The four-key membrane pad on the front of an airborne laser scanner needs a frame that covers its edge and guides the finger to the keys. The pad is 55 x 10.4 mm and 1 mm thick, and lies at the bottom of a recess 56 x 11.2 mm, 2 mm deep, with 1.7 mm corners; measured from the recess's centre its round keys stand at x = ±6.7 and ±20, 5.6 mm across at the foot and 1.8 mm high. Fingers press it with gloves on, it sees rain and sun, and 120 are made a year.

What remains above the pad is 1 mm of the recess's depth, so a flat 1 mm sheet ends flush with the housing and gives a glove no edge to catch. The keys still stand 0.8 mm proud.

I cut it from acrylic by laser. That needs no tool for 120 pieces, and the cut edge is smooth enough to leave as it is.

The outline is 55.4 x 10.6 mm with the recess's own 1.7 mm corners, which leaves 0.3 mm all round: it drops in without forcing and still hides the pad. The four holes are 6.2 mm across, again 0.3 mm clear of each key at its foot, so that a key can't bind when it is pressed off centre. There are no screw holes, because the whole back can be glued to the pad.

The model, in CadQuery:

```python
"""Key bezel."""

import cadquery as cq

KEY_X = (-20, -6.7, 6.7, 20)

bezel = (
    cq.Workplane("XY")
    .box(55.4, 10.6, 1, centered=(True, True, False))
    .edges("|Z")
    .fillet(1.7)
    .faces(">Z")
    .workplane(origin=(0, 0, 1))
    .pushPoints([(x, 0) for x in KEY_X])
    .hole(6.2)
)

result = bezel
```
